- Leads a blower's exhaust to slots in the side of a round robot, and keeps it out of the body.
- Datum: robot's middle on the floor; x forward, y left, z up.
- Blower nozzle: 22 mm wide (x -76 to -54) and 18 mm high (z 38.1 to 56.1). It ends at y = -133 and blows toward -y; inside it is 19 x 15 mm.
- Shell's inner wall: upright, radius 157.3 to 157.6 round the datum.
- Four level slots in that wall, each 2.4 mm high, at z = 36.7, 42.9, 49.1 and 55.3. They are all open from x = -89 to -47.5, and run on to x = -93 at the rear and to between -46 and -41 at the front.
- Blower's housing: 56 mm round, centred on x = -70, y = -101, from z = 36.1 to 57.1; it reaches y = -129, and radius 150.9 round the datum. One of its screw ears, 7 mm wide at the tip and 2 mm thick from z = 36.1 up, is centred on x = -95.8, y = -119.1.
- An upright post of the chassis, up to 11.7 mm thick beside the duct, stands at x = -45, y = -137.
- It is fitted to the blower first, and both are lowered into the chassis. The shell comes on later, from above.
- Warm, filtered air at low pressure; no outside load.
- 200,000 needed a year.

Only about 4 mm separates the nozzle's rear corner from the shell, so there is no room for a tapering duct. Instead a collar slips 3.5 mm over the nozzle (2.8 mm at the rear side, where the tray's back cuts it short) and opens into a shallow tray that follows the shell's curve.

The tray is about 43.5 mm wide and 22 mm high inside and covers all four slots but for a few millimetres at their ends. They give at least 4 x 2.4 x 41.5 = 398 mm² against the nozzle's 285, so the slots don't throttle the blower. The tray's rim ends at radius 157.05, a few tenths short of the shell. The shell can then come down past it, at the price of a leak: the gap round the rim adds up to about 50 mm² beside the slots' 398, so about a ninth of the air still strays into the body. Filtered and merely warm as it is, that misses the brief. A strip of soft foam, 2 mm thick, must be glued round the outside of the tray so that it stands 1 mm past the rim: it closes the gap, which is 0.5 mm at most, and gives way as the shell comes down.

I mould it in ABS, with a 1.3 mm back and a 0.7 mm fillet round it. Collar and tray both open along y, so a plain two-part mould does, parted along the curved back. It is glued to the nozzle, since nothing pulls on it.

CAD program (FreeCAD, mm):

```python
"""Exhaust duct."""

import math

import FreeCAD as App
import Part
from FreeCAD import Vector

DRAFT = 0.6
RIB_ROOT = 0.7
RADIUS, HEIGHT = 160, 76
FAN_Z = 36.1
FAN_H = 20
NOZZLE_X, NOZZLE_Y, NOZZLE_W = -65, -133, 22
PLENUM, PLENUM_R = (-89, -46, 35.3, 56.8), 151.3


def rect(x0, x1, z0, z1, r, y):
    """Rectangle (x0, x1, z0, z1) across the y axis, with corners of radius r."""
    k = r * (1 - math.sqrt(0.5))

    def line(a, b):
        return Part.LineSegment(Vector(a[0], y, a[1]), Vector(b[0], y, b[1])).toShape()

    def arc(a, b, c):
        return Part.Arc(Vector(a[0], y, a[1]), Vector(b[0], y, b[1]), Vector(c[0], y, c[1])).toShape()

    return Part.Wire([
        line((x0 + r, z0), (x1 - r, z0)),
        arc((x1 - r, z0), (x1 - k, z0 + k), (x1, z0 + r)),
        line((x1, z0 + r), (x1, z1 - r)),
        arc((x1, z1 - r), (x1 - k, z1 - k), (x1 - r, z1)),
        line((x1 - r, z1), (x0 + r, z1)),
        arc((x0 + r, z1), (x0 + k, z1 - k), (x0, z1 - r)),
        line((x0, z1 - r), (x0, z0 + r)),
        arc((x0, z0 + r), (x0 + k, z0 + k), (x0 + r, z0)),
    ])


def prism(section, y0, y1, angle=DRAFT):
    """Solid that is true to the section at y0 and leans in by the angle toward y1."""
    x0, x1, z0, z1, r = section
    lean = abs(y1 - y0) * math.tan(math.radians(angle))
    start = rect(x0, x1, z0, z1, r, y0)
    end = rect(x0 + lean, x1 - lean, z0 + lean, z1 - lean, r - lean, y1)
    return Part.makeLoft([start, end], True, True)


def nozzle_section(grow=0):
    return (NOZZLE_X - NOZZLE_W / 2 - grow, NOZZLE_X + NOZZLE_W / 2 + grow,
            FAN_Z + 2 - grow, FAN_Z + FAN_H + grow, 1 + max(grow, 0))


def tray(grow):
    x0, x1, z0, z1 = PLENUM
    return (x0 - grow, x1 + grow, z0 - grow, z1 + grow, 1 + grow)


def make_exhaust_duct():
    """A collar on the blower's nozzle, and a tray that spreads the air over the four open vents."""
    p = prism(tray(1.9), -115, -RADIUS)
    p = p.cut(Part.makeCylinder(PLENUM_R, HEIGHT))
    p = p.fuse(prism(nozzle_section(1.9), -145, NOZZLE_Y + 3.5)).removeSplitter()

    room = prism(tray(0), -115, -RADIUS, -DRAFT)
    room = room.cut(Part.makeCylinder(PLENUM_R + 1.3, HEIGHT))
    floor = [f for f in room.Faces if isinstance(f.Surface, Part.Cylinder)][0]
    room = room.makeFillet(RIB_ROOT, floor.Edges)
    p = p.cut(room)

    p = p.cut(prism(nozzle_section(0.1), NOZZLE_Y + 3.5, -146, -DRAFT))
    p = p.common(Part.makeCylinder(RADIUS - 2.95, HEIGHT))
    return p.removeSplitter()


result = make_exhaust_duct()
Part.show(result)
```
